This part closes the back of a servo motor and carries bearing, encoder and power outlet. Datum: joint with the housing, z rearward, y up, mm.

- Housing: bore 76, clear to z −6 along its wall only, O-ring cord 1.5; dowel 2.5 × 6 at (37.3, 17), half in.
- Outline as the housing's: 80 across, lobes 52.6 wide; 11 stays clear at (±31.8, ±31.8) for the motor's mounting bolts and their key.
- Bearing 12 × 32 × 10 at z −3 to 7, sliding, then 1.8 of spring and shim; 138 N across. The 12 mm shaft runs on through.
- M4 socket screws at (±22.5, ±35.5), washers seated at z 4.5.
- Winding board, a ring 42.4 inside and 69.4 outside, and its socket reach z 6.4.
- Cover at z 11: bore 70, same cord, M3 at (±35.5, ±22.5).
- Encoder on z 11: 64 across, M2.5 at radius 25 (60, 180, 300°), peg 2 × 2 at (−14, 14).
- Power hood on y 40: M2 at x ±11, z 4; between them pass a plug 10.4 × 3.6 and a 1.6 core.
- Earth lug on z 6, M3 at (−20.5, 20.5).

IP65, 95 °C, 10,000 a year.

So many seats on one axis call for a casting that is turned from both sides: A380, die-cast, parted at the face toward the housing. The screw holes, the slot and the hood's seat are machined afterwards.

On the front, a ring pocket reaches z 7.5. It clears the winding's socket by 1.1 and leaves a 3.5 mm floor. The bearing hub stands in its middle with a 3 mm wall, and its seat ends at z 8.8, which is bearing, spring and shim added up. Three ribs stiffen the floor, with bosses down to z 6 for the encoder and earth screws.

The rear spigot does two jobs: 70 outside for the cover and its O-ring, 64 inside for the encoder. Open recesses at the top and bottom lobes take the M4 heads.

A slot of 15 × 4.4 in the top passes the power plug flat, with the earth core beside it. It lies wholly in this part, 1.8 behind the housing joint, so a narrow seal round it need not cross that joint.

The model, in build123d:

```python
"""Rear shield."""

import functools
import math
from build123d import *

FRAME = 80
LOBE, LOBE_R, CHANNEL_R = 52.6, 3.5, 5.5  # width of each flat side, its edges, and the corner channels, which leave 11 clear round each mounting bolt
FRONT_L = 16.5
HOUSING_L = 59.5
REAR_L = 11
HOUSING_AT = FRONT_L
REAR_AT = HOUSING_AT + HOUSING_L
STOCK = 0.5  # on the machined faces of castings
DRAFT_OUT, DRAFT_IN = 1.7, 3  # degrees, on the castings' outer and inner walls
LEAD_IN = 0.5
SLIP = 0.04
FLANGE_CORNER_D = 105
CORNERS = [(1, 1), (-1, 1), (-1, -1), (1, -1)]
TIE_X = 22.5
TIE_Y = 35.5
TIE_HOLE = 4.5
TIE_SEAT = 4.5
TIE_RECESS_R = 4
TIES = [(i * TIE_X, j * TIE_Y) for i, j in CORNERS]
EAR_X = TIE_Y
EARS = [(i * EAR_X, j * TIE_X) for i, j in CORNERS]
DOWEL = (37.3, 17)
DOWEL_D = 2.5
DOWEL_DEPTH = 4
DOWEL_PRESS = 0.02
TAP_DRILL = {2: 1.6, 2.5: 2.05, 3: 2.5, 4: 3.3, 5: 4.2}
PITCH = {2: 0.4, 2.5: 0.45, 3: 0.5, 4: 0.7, 5: 0.8}
REAR_SPIGOT_D = 76
COVER_SPIGOT_D = 70
SPIGOT_L, SPIGOT_WALL = 4.5, 2.5
GLAND_W = 2
GLAND_DEPTH = 1.2
GLAND_LAND = 1
REAR_BEARING, REAR_BEARING_AT = (12, 32, 10, 18.4), 73  # 6201, its outer ring slides
WAVE_H = 1.6
SHIM_T = 0.2
HUB_WALL, RIB_T, RIB_ROOT_R = 3, 2.4, 0.6
REAR_FLOOR, REAR_HUB_END, REAR_BOSS_END, REAR_BOSS_D, SHAFT_HOLE = 7.5, -3.5, 6, 6.5, 13
BASE_D = 64
BASE_SCREW_R = 25
BASE_SCREW_ANGLE = 60
BASE_PEG, BASE_PEG_D, BASE_PEG_L = (-14, 14), 2, 2
EARTH = (-20.5, 20.5)
PAD_R = 2.4
HOOD_W = 28
HOOD_SCREW_Y = 11
HOOD_THREAD_L = 4
POWER_HOOD = dict(at=80, front=-15, nose=HOOD_W, high=13, top=22.5, lead=7, lead_h=5.8, exit=(-15, 0), heading=180, slot=(0, 4.4, 15))
POWER_SLOT_DEPTH = 7
UP = (Align.CENTER, Align.CENTER, Align.MIN)


def lean(height, degrees):
    return height * math.tan(math.radians(degrees))


def polar(radius, degrees):
    return radius * math.cos(math.radians(degrees)), radius * math.sin(math.radians(degrees))


BASE_SCREWS = [polar(BASE_SCREW_R, BASE_SCREW_ANGLE + 120 * k) for k in range(3)]


def profile(*corners):
    """A section to revolve, through (radius, z) or (radius, z, fillet)."""
    with BuildSketch(Plane.XZ) as section:
        Polygon(*[c[:2] for c in corners], align=None)
        for r, z, size in (c for c in corners if len(c) == 3):
            fillet(section.vertices().sort_by_distance((r, z, 0))[0], size)
    return section.sketch


def body_section(z=0):
    """Four flat lobes, with a channel at each corner for the mounting bolts and their key."""
    with BuildSketch(Plane.XY.offset(z)) as section:
        Rectangle(FRAME, LOBE)
        Rectangle(LOBE, FRAME)
        corners = section.vertices().sort_by_distance((0, 0, 0))
        fillet(corners[:4], CHANNEL_R)
        fillet([v for v in section.vertices() if max(abs(v.X), abs(v.Y)) > FRAME / 2 - 0.01], LOBE_R)
    return section.sketch


def drafted(sketch, height, degrees):
    """A level sketch raised by height (sunk, if negative), its walls leaning in by degrees."""
    rims = [face.outer_wire() for face in sketch.faces()]
    return [Solid.make_loft([rim, Pos(0, 0, height) * rim.offset_2d(-lean(abs(height), degrees), kind=Kind.INTERSECTION)], ruled=True) for rim in rims]


def spigot_line(d, root, way):
    """The turned outside of a spigot, from its root to its tip, with the O-ring's groove."""
    r, floor = (d - SLIP) / 2, d / 2 - GLAND_DEPTH
    line = [(r, 0), (r, GLAND_LAND), (floor, GLAND_LAND), (floor, GLAND_LAND + GLAND_W), (r, GLAND_LAND + GLAND_W), (r, SPIGOT_L - LEAD_IN), (r - LEAD_IN, SPIGOT_L)]
    return [(radius, root + way * z) for radius, z in line]


def tapped_hole(d, thread_l):
    """A blind tapped hole from z = 0 down: the thread at its major diameter, the tap drill two pitches deeper."""
    r, depth = TAP_DRILL[d] / 2, thread_l + 2 * PITCH[d]
    with BuildPart() as hole:
        revolve(profile((0, 0), (d / 2, 0), (d / 2, -thread_l), (r, -thread_l), (r, -depth), (0, -depth - lean(r, 20))), Axis.Z)
    return hole.part


def drilled_hole(d, depth):
    with BuildPart() as hole:
        revolve(profile((0, 0), (d / 2, 0), (d / 2, -depth), (0, -depth - lean(d / 2, 20))), Axis.Z)
    return hole.part


def on_top(x, z):
    """A place on the face that carries the hoods, its z pointing out."""
    return Location((x, FRAME / 2, z), (-90, 0, 0))


@functools.cache
def rear_casting():
    """Parted at the face toward the housing; the pocket on that side takes the connection board, its socket and the earth core."""
    nose, face, back, tip = -SPIGOT_L - STOCK, -STOCK, REAR_L + STOCK, REAR_L + SPIGOT_L + STOCK
    wall, hub, seat = REAR_SPIGOT_D / 2 - SPIGOT_WALL, REAR_BEARING[1] / 2 + HUB_WALL, REAR_BEARING[1] / 2 - STOCK
    spigot, ring, well, hole = REAR_SPIGOT_D / 2 + STOCK, COVER_SPIGOT_D / 2 + STOCK, BASE_D / 2 - STOCK, SHAFT_HOLE / 2 - STOCK
    hub_end, floor = REAR_HUB_END - STOCK, rear_seat_floor() - STOCK
    with BuildPart() as casting:
        add(drafted(body_section(face), back - face, DRAFT_OUT))
        with BuildSketch(Plane.XY.offset(face)):  # stock under the power hood
            with Locations((0, FRAME / 2 - 1)):
                Rectangle(2 * TIE_X - 2, 2 * (1 + STOCK + 0.3))
        extrude(amount=back - face, taper=DRAFT_OUT)
        with BuildSketch(Plane.XY.offset(TIE_SEAT)):  # recesses for the heads of the tie screws
            with Locations(*[(i * (TIE_X + 10), j * (TIE_Y + 10)) for i, j in CORNERS]):
                RectangleRounded(20 + 2 * TIE_RECESS_R, 20 + 2 * TIE_RECESS_R, TIE_RECESS_R)
        extrude(amount=REAR_L, taper=-DRAFT_OUT, mode=Mode.SUBTRACT)
        fillet([e for e in casting.edges() if e.center().Y > FRAME / 2 and TIE_SEAT + 1 < e.center().Z < REAR_L - 1], PAD_R)
        revolve(profile((0, nose), (spigot, nose), (spigot + 0.2, face), (ring, face), (ring + 0.2, back), (ring, tip), (0, tip)), Axis.Z)
        revolve(profile((0, nose), (wall, nose), (wall - lean(REAR_FLOOR - nose, DRAFT_IN), REAR_FLOOR, 1.5), (hub + lean(REAR_FLOOR - hub_end, DRAFT_OUT), REAR_FLOOR, 1.5), (hub, hub_end), (seat, hub_end),
                        (seat - lean(floor - hub_end, DRAFT_IN), floor), (hole, floor), (hole - 0.3, back), (well - 0.4, back), (well, tip), (0, tip)), Axis.Z, mode=Mode.SUBTRACT)
        with BuildSketch(Plane.XY.offset(REAR_FLOOR + 1)):  # ribs, with bosses for the encoder and the earth screw
            with PolarLocations((hub + wall) / 2, 3, BASE_SCREW_ANGLE):
                Rectangle(wall - hub + 2, RIB_T + 0.4)
            with Locations(*BASE_SCREWS, EARTH):
                Circle(REAR_BOSS_D / 2 + 0.2)
        extrude(amount=REAR_FLOOR + 1 - REAR_BOSS_END, dir=(0, 0, -1), taper=2 * DRAFT_IN)
        fillet(casting.edges(Select.NEW), RIB_ROOT_R)
        with Locations(*[(x, y, face) for x, y in EARS]):  # the side lobes are cored under the cover screws
            Cone(TIE_HOLE / 2 + 0.2, TIE_HOLE / 2 - 0.2, TIE_SEAT - face, align=UP, mode=Mode.SUBTRACT)
    return casting.part


def rear_seat_floor():
    return REAR_BEARING_AT - REAR_AT + REAR_BEARING[2] + WAVE_H + SHIM_T


far, nose, tip, floor = FLANGE_CORNER_D, -SPIGOT_L, REAR_L + SPIGOT_L, rear_seat_floor()
seat, well, hole = REAR_BEARING[1] / 2, BASE_D / 2, SHAFT_HOLE / 2
pocket = (seat + REAR_SPIGOT_D / 2) / 2
shift, wide, long = POWER_HOOD["slot"]
with BuildPart() as shield:
    add(rear_casting())
    revolve(profile((far, 0), *spigot_line(REAR_SPIGOT_D, 0, -1), (pocket, nose), (pocket, REAR_HUB_END), (seat + LEAD_IN, REAR_HUB_END), (seat, REAR_HUB_END + LEAD_IN), (seat, floor), (hole, floor),
                    (hole, REAR_L), (well, REAR_L), (well, tip - 0.3), (well + 0.3, tip), *spigot_line(COVER_SPIGOT_D, REAR_L, 1)[::-1],
                    (far, REAR_L), (far, far), (0, far), (0, -far), (far, -far)), Axis.Z, mode=Mode.SUBTRACT)
    with Locations(on_top(0, 0)):
        Box(FRAME, FRAME, 5, align=UP, mode=Mode.SUBTRACT)
    with BuildSketch(Plane(on_top(0, POWER_HOOD["at"] + shift - REAR_AT))):  # passes the power plug and the earth core
        SlotOverall(long, wide)
    extrude(amount=-POWER_SLOT_DEPTH, mode=Mode.SUBTRACT)
    with Locations(*[on_top(side * HOOD_SCREW_Y, POWER_HOOD["at"] - REAR_AT) for side in (-1, 1)]):
        add(tapped_hole(2, HOOD_THREAD_L), mode=Mode.SUBTRACT)
    for places, d in ((TIES, TIE_HOLE), (BASE_SCREWS, 2.5), ([*EARS, EARTH], 3)):
        with Locations(*places):
            Cylinder(d / 2, REAR_L, align=UP, mode=Mode.SUBTRACT)
    with Locations((*BASE_PEG, REAR_L)):
        add(drilled_hole(BASE_PEG_D + 0.2, BASE_PEG_L + 0.5), mode=Mode.SUBTRACT)
    with Locations(Location((*DOWEL, 0), (180, 0, 0))):
        add(drilled_hole(DOWEL_D - DOWEL_PRESS, DOWEL_DEPTH), mode=Mode.SUBTRACT)

result = shield.part
```
